Both ends of a stepper motor's stator need a cap that keeps the coils' end turns off the steel and off the bearing hub; one design should serve both, 40,000 a year. On the cap, the end turns build up 5.6 mm over eight poles 11 mm wide, a hub up to 50 mm across stands in the middle, the motor's shell is 37.6 mm from the axis, and at the rear an octagonal ring board, 1.6 mm thick and 35.8 mm from axis to flats, must sit 2 mm clear of the wire. The slots run from 26.9 mm from the axis out to an octagonal yoke, 36.5 mm from axis to flats and with a corner in the middle of each slot, open into the 48 mm bore through 2.5 mm mouths, and are lined with 0.25 mm film that has to be held against the yoke; a 2.2 mm needle winds the coils, which later run at some 100 °C.

Wire is pulled tight over this part and later runs hot, so I mould it in nylon with 30% glass. A 1.2 mm plate covers the steel, with windows that follow the slots. Its edges along the poles have a 0.5 mm radius on the wire's side, because the 0.9 mm wire, bent tight round sharp ones, could lose its enamel there.

Tongues, 4 mm long and 1 mm thick, enter each slot along the yoke. They centre the cap and hold the film against the steel, and they are short so that they take little room from the copper.

Inside, 1.5 mm guards round a 50.4 mm bore keep the end turns off the hub. They have 4 mm gaps at the slots for the needle. Outside, an octagonal fence holds the wire in. Its ledge lies at 1.2 + 5.6 + 2 = 8.8 mm and carries the ring board inside a lip 0.2 mm larger than the board. At the front the ledge stays empty, which costs a little plastic and saves a second mould. Tongues, guards and fence are drafted by 0.6°; the thin plate and the board's seat are straight.

The model, in build123d:

```python
"""Slot insulator. An end cap; z = 0 lies on the stack's end. A short tongue in each slot centres it and holds the liner against the yoke."""

from math import cos, hypot, radians, sin, tan
from build123d import *

DRAFT_IN = 2
SHEET = 0.5
BORE = 48
POLES = 8
POLE_W = 11
YOKE = 36.5
SHOE, SLOT_MOUTH, SLOT_R = 26.9, 2.5, 0.8
POLE_PITCH = 360 / POLES
LINER_T = 0.25
PLATE, TONGUE_L, TONGUE_T, TONGUE_PLAY, TONGUE_END, MOULD_DRAFT = 1.2, 4, 1, 0.05, 1, 0.6
INSULATOR_OUT, INSULATOR_BORE, LIP_IN = 37.3, 50.4, 36
FENCE_IN = YOKE - LINER_T - TONGUE_PLAY - TONGUE_T
GUARD_T, GUARD_GAP = 1.5, 4
BEND_R = 0.5  # on the plate's edges along the poles, for the 0.9 mm wire
COIL_BUILD = 5.6
BOARD_GAP = 2  # from the end turns to the board, whose joints are trimmed to 1
FENCE_H = PLATE + COIL_BUILD + BOARD_GAP
BOARD_T = 1.6


def turned(point, angle):
    x, y = point
    return x * cos(radians(angle)) - y * sin(radians(angle)), x * sin(radians(angle)) + y * cos(radians(angle))


def level(z):
    return Plane.XY.offset(z)


def lean(depth, angle=DRAFT_IN):
    """How far a drafted wall moves in over that depth."""
    return depth * tan(radians(angle))


def rounded(corners, z=0):
    """A sketch of (x, y, radius) corners."""
    with BuildSketch(level(z)) as outline:
        Polygon(*[c[:2] for c in corners], align=None)
        for radius in sorted({c[2] for c in corners} - {0}):
            spots = [c[:2] for c in corners if c[2] == radius]
            fillet([v for v in outline.vertices() if any(hypot(v.X - x, v.Y - y) < 1e-4 for x, y in spots)], radius)
    return outline.sketch


def octagon(across, z=0):
    return rounded([(*turned((across / cos(radians(POLE_PITCH / 2)), 0), (k + 0.5) * POLE_PITCH), 0) for k in range(POLES)], z)


def slot_corners(back=0, radius=SLOT_R):
    """The winding space between two poles, its middle along X."""
    half = radians(POLE_PITCH / 2)
    shoe, pole, yoke = SHOE + back, POLE_W / 2 + back, YOKE - back
    side = [(shoe, pole / cos(half) - shoe * tan(half)), turned((yoke, pole), -POLE_PITCH / 2)]
    return [(x, y, radius) for x, y in (*side, (yoke / cos(half), 0), *((x, -y) for x, y in reversed(side)))]


def slot_outline():
    """The slot with its mouth, which runs out into the bore."""
    mouth = [(BORE / 2 - 1.5, -SLOT_MOUTH / 2, SHEET), (SHOE, -SLOT_MOUTH / 2, SHEET)]
    return mouth + slot_corners() + [(x, -y, r) for x, y, r in mouth[::-1]]


slots = PolarLocations(0, POLES, POLE_PITCH / 2)
with BuildSketch() as windows:
    with slots:
        add(rounded(slot_outline()))
    add(octagon(FENCE_IN), mode=Mode.INTERSECT)
with BuildPart() as bends:  # what comes off the plate over one pole, to round the two edges that the wire bends over
    with BuildSketch(Plane.YZ.offset(SHOE)):
        with Locations((0, PLATE)):
            Rectangle(POLE_W + 2 * BEND_R, 2 * BEND_R)
            RectangleRounded(POLE_W, 2 * PLATE, BEND_R, align=(Align.CENTER, Align.MAX), mode=Mode.SUBTRACT)
    extrude(amount=FENCE_IN - SHOE)
with BuildPart() as insulator:
    with BuildSketch():
        add(octagon(INSULATOR_OUT))
        Circle(INSULATOR_BORE / 2, mode=Mode.SUBTRACT)
        add(windows.sketch, mode=Mode.SUBTRACT)
    extrude(amount=PLATE)
    with PolarLocations(0, POLES):
        add(bends.part, mode=Mode.SUBTRACT)
    with BuildSketch():  # tongues
        add(octagon(FENCE_IN + TONGUE_T))
        add(octagon(FENCE_IN), mode=Mode.SUBTRACT)
        with PolarLocations(YOKE, POLES):
            Rectangle(POLE_W, POLE_W + 2 * TONGUE_END, mode=Mode.SUBTRACT)
    extrude(amount=-TONGUE_L, taper=MOULD_DRAFT)
    with BuildSketch(level(PLATE)):  # guards keep the end turns off the hubs
        Circle(INSULATOR_BORE / 2 + GUARD_T)
        Circle(INSULATOR_BORE / 2, mode=Mode.SUBTRACT)
        with PolarLocations(INSULATOR_BORE / 2, POLES, POLE_PITCH / 2):
            Rectangle(POLE_W, GUARD_GAP, mode=Mode.SUBTRACT)
    extrude(amount=FENCE_H - PLATE, taper=MOULD_DRAFT)
    with BuildPart():  # the fence, with a seat for the winding board
        extrude(octagon(INSULATOR_OUT, PLATE), amount=FENCE_H + BOARD_T - PLATE, taper=MOULD_DRAFT)
        extrude(octagon(FENCE_IN + lean(FENCE_H - PLATE, MOULD_DRAFT), FENCE_H), amount=PLATE - FENCE_H, taper=MOULD_DRAFT, mode=Mode.SUBTRACT)
        extrude(octagon(LIP_IN, FENCE_H), amount=BOARD_T, mode=Mode.SUBTRACT)

result = insulator.part
```
